Cables rise through the turning joint of a robot by a fixed steel tube. A pipe on the turning side must carry the seal that runs on this tube, and lead the cables on upward. Heights are from the floor of the turning housing.

- The housing has a 72 mm bore, 8 mm deep, open below at 68 mm. Gear grease lies under it.
- The fixed tube is 50 mm thick and ends at +6 mm. Its loose liner has a 49 mm collar up to +8.7 mm, which must not climb out.
- The lip seal is 50 x 62 x 5 mm.
- A motor stands 32.5 mm from the axis on one side.
- At +40 mm a bridge with a 52.5 mm hole, flat on one side 24.2 mm from the axis, holds the pipe.
- A silicone bung for a 42 mm bore closes the top at +84 mm.
- The joint swings ±168° at 230°/s. 1,000 a year.

Almost all the interfaces are round and on one axis, so this is a lathe job from aluminium tube, anodised afterwards.

The foot is 71.96 mm across and carries an O-ring groove that seals it in the housing. The lip seal sits in its underside. Above the seal the bore is 52 mm, which clears the liner's 49 mm collar. At +9 mm it steps in to 42 mm, so the collar has only 0.3 mm to rise. The same 42 mm bore takes the bung.

Outside, the body is 62 mm across and passes the motor with 1.5 mm to spare. At the bridge it steps down to 52 mm. The shoulder lies 0.2 mm under the bridge, which keeps the pipe from lifting. One milled flat, 24 mm from the axis, fits the bridge's hole and stops rotation. It still leaves 3 mm of wall.

The model, in build123d:

```python
"""Standpipe. Here z counts from the ground under the robot, and the floor of the turning housing is at z = 218."""

import math
from typing import NamedTuple
from build123d import *

CENTRE = (0, 0)
STOCK = 2.5  # on cast faces that are machined
LEAD_IN = 0.5  # chamfer on seats and spigots
PITCH = {3: 0.5, 4: 0.7, 5: 0.8, 6: 1, 8: 1.25, 10: 1.5, 12: 1.75}  # ISO 261
DRILL_POINT = 140
O_RING_GROOVE = 1.55


def polar(r, angle, about=CENTRE):
    return about[0] + r * math.cos(math.radians(angle)), about[1] + r * math.sin(math.radians(angle))


def filleted(corners):
    """An outline is a loop of circles (u, v, radius), anticlockwise, joined by tangents; hollows have a negative radius. This gives it from corners (u, v, fillet)."""
    loop = []
    for k, (u, v, r) in enumerate(corners):
        back, on = ((Vector(*corners[(k + step) % len(corners)][:2]) - Vector(u, v)).normalized() for step in (-1, 1))
        sine = on.cross(back).Z
        centre = Vector(u, v) + (back + on) * (r / abs(sine))
        loop.append((centre.X, centre.Y, math.copysign(r, sine)))
    return loop


def oblong(u0, u1, v0, v1, r):
    return filleted([(u0, v0, r), (u1, v0, r), (u1, v1, r), (u0, v1, r)])


class Flat(NamedTuple):
    name: str
    side: str
    level: float
    outline: list
    height: float = 2 * STOCK  # of what is cut away
    hollow: float = 0  # only a band this wide inside the outline has metal


class Seat(NamedTuple):
    name: str
    side: str
    level: float
    at: tuple
    d: float
    depth: float
    cored: float = 0  # diameter that is open before
    fit: bool = False  # finished to IT7, with a lead-in
    in_line: bool = False  # finished from the far side, together with the seat that it must line up with


class Holes(NamedTuple):
    name: str
    side: str
    level: float
    places: list
    d: float
    depth: float
    kind: str = "drill"  # drill, flat (counterbore), ream, tap, tap through


class Port(NamedTuple):
    """A hole at any angle, drilled in a jig, and reamed, or tapped if it has a pitch."""
    at: tuple
    along: tuple
    d: float
    depth: float
    pitch: float = 0
    thread: float = 0
    reamed: bool = False


def stepped(outside, inside=(), edge=LEAD_IN, root=0):
    """A turned profile (diameter, z) from steps (diameter, from, to), with every outer corner chamfered and a root radius at high shoulders."""
    ends = lambda steps: [(d, z) for d, *span in steps for z in span]
    loop = ends(outside) + (ends(inside) or [(0, outside[0][1]), (0, outside[-1][2])])[::-1]
    profile = []
    for k, (d, z) in enumerate(loop):
        back, on = (Vector(loop[(k + step) % len(loop)][0] / 2 - d / 2, loop[(k + step) % len(loop)][1] - z) for step in (-1, 1))
        if d and on.cross(back).Z > 0 and min(back.length, on.length) > 2 * edge:
            profile += [(d + 2 * edge * arm.X / arm.length, z + edge * arm.Y / arm.length) for arm in (back, on)]
        else:
            profile.append((d, z, root) if root and k < 2 * len(outside) and abs(back.X + on.X) > 3.2 else (d, z))
    return profile


J1_SEAL = (50, 62, 5)
DECK_UNDER = 82
TUBE_TOP = 142
TUB_FLOOR = 218
STANDPIPE_SEAT, STANDPIPE_Z = 72, TUB_FLOOR - 8
SHORT_POST = 40
BRIDGE_Z = TUB_FLOOR + SHORT_POST
STANDPIPE_NECK, STANDPIPE_FLAT, STANDPIPE_BORE, STANDPIPE_TOP, STANDPIPE_GROOVE = 52, 24, 42, 302, (STANDPIPE_Z + 2.3, STANDPIPE_Z + 5)
STANDPIPE = stepped([(STANDPIPE_SEAT - 0.04, STANDPIPE_Z, STANDPIPE_GROOVE[0]), (STANDPIPE_SEAT - 2 * O_RING_GROOVE, *STANDPIPE_GROOVE), (STANDPIPE_SEAT - 0.04, STANDPIPE_GROOVE[1], TUB_FLOOR - 0.3),
                     (62, TUB_FLOOR - 0.3, BRIDGE_Z - 0.2), (STANDPIPE_NECK, BRIDGE_Z - 0.2, STANDPIPE_TOP)],
                    [(J1_SEAL[1], STANDPIPE_Z, STANDPIPE_Z + J1_SEAL[2]), (52, STANDPIPE_Z + J1_SEAL[2], DECK_UNDER + TUBE_TOP + 3), (STANDPIPE_BORE, DECK_UNDER + TUBE_TOP + 3, STANDPIPE_TOP)])
STANDPIPE_CUTS = [Flat("flat for the bridge", "+X", STANDPIPE_FLAT, oblong(-22, 22, BRIDGE_Z - 0.2, STANDPIPE_TOP + 12, 10.5), 2.5)]


def spot(side, level, place=CENTRE):
    u, v = place[:2]
    return Vector({"X": (level, u, v), "Y": (u, level, v), "Z": (u, v, level)}[side[-1]])


def way(side):
    return spot(side, -1 if side[0] == "-" else 1)


def on(side, level, place=CENTRE, turn=0):
    """A place on a face, with z pointing out to that side."""
    return Location(Plane(spot(side, level, place), spot(side, 0, polar(1, turn)), way(side)))


def arcs(outline):
    """Start, middle and end of each arc of an outline."""
    normals = [math.degrees(math.atan2(b[1] - a[1], b[0] - a[0]) - math.acos((a[2] - b[2]) / math.dist(a[:2], b[:2]))) for a, b in zip(outline, outline[1:] + outline[:1])]
    found = []
    for k, (u, v, r) in enumerate(outline):
        sweep = (normals[k] - normals[k - 1]) % math.copysign(360, r)
        found.append([polar(r, normals[k - 1] + sweep * part, (u, v)) for part in (0, 0.5, 1)])
    return found


def sketch(side, level, outline):
    if len(outline) == 1:
        return Face(Wire.make_circle(outline[0][2], Plane(on(side, level, outline[0], 200))))
    bows = [[spot(side, level, p) for p in bow] for bow in arcs(outline)]
    return Face(Wire([edge for a, b in zip(bows, bows[1:] + bows[:1]) for edge in (Edge.make_three_point_arc(*a), Edge.make_line(a[2], b[0]))]))


def turned(profile, side="+Z", at=CENTRE):
    """A body of revolution through (diameter, level) or (diameter, level, fillet)."""
    with BuildPart() as part:
        with BuildSketch(Plane.XZ) as half:
            Polygon(*[(p[0] / 2, p[1]) for p in profile], align=None)
            for d, level, r in (p for p in profile if len(p) == 3):
                fillet(half.vertices().sort_by_distance((d / 2, level, 0))[0], r)
        revolve(axis=Axis.Z)
    return part.part.moved(on(side, 0, at, 200))


def drill_depth(holes):
    return holes.depth + (3 * PITCH[holes.d] if holes.kind == "tap" else 1.5 if holes.kind == "ream" else 0)


def drill_size(holes):
    return round(holes.d - PITCH[holes.d], 1) if "tap" in holes.kind else round(holes.d - 0.2, 1) if holes.kind == "ream" else holes.d


def removed(feature):
    """The metal that a machined feature takes away."""
    if isinstance(feature, Flat):
        return [Solid.extrude(sketch(feature.side, feature.level, feature.outline), way(feature.side) * feature.height)]
    d, depth = feature.d, feature.depth
    if isinstance(feature, Port):
        core, thread = round(d - feature.pitch, 1), feature.thread or depth
        below = [(core, depth), (core, thread)] if feature.pitch else []
        return [turned([(0, -2), (d, -2), (d, thread), *below[::-1], (0, depth + 0.3 * core)]).moved(Location(Plane(feature.at, z_dir=feature.along)))]
    if isinstance(feature, Seat):
        mouth = [(d, -LEAD_IN), (d + 2 * LEAD_IN, 0)] if feature.fit else [(d, 0)]
        return [turned([(0, 0), (0, -depth), (d, -depth), *mouth]).moved(on(feature.side, feature.level, feature.at))]
    core, deep = drill_size(feature), drill_depth(feature)
    point = 0 if feature.kind in ("flat", "tap through") else core / 2 / math.tan(math.radians(DRILL_POINT / 2))
    below = [(core, -deep), (core, -depth)] if deep > depth else []
    hole = turned([(0, 0), (0, -deep - point), *below, (d, -depth), (d, 0)])
    return [hole.moved(on(feature.side, feature.level, place)) for place in feature.places]


def machine(features):
    for kind in (Flat, Seat, Holes, Port):
        if cuts := [cut for feature in features if isinstance(feature, kind) for cut in removed(feature)]:
            add(cuts, mode=Mode.SUBTRACT, clean=kind in (Flat, Seat))


profile = STANDPIPE
cuts = STANDPIPE_CUTS

with BuildPart() as piece:
    add(turned(profile))
    machine(cuts)

result = piece.part
```
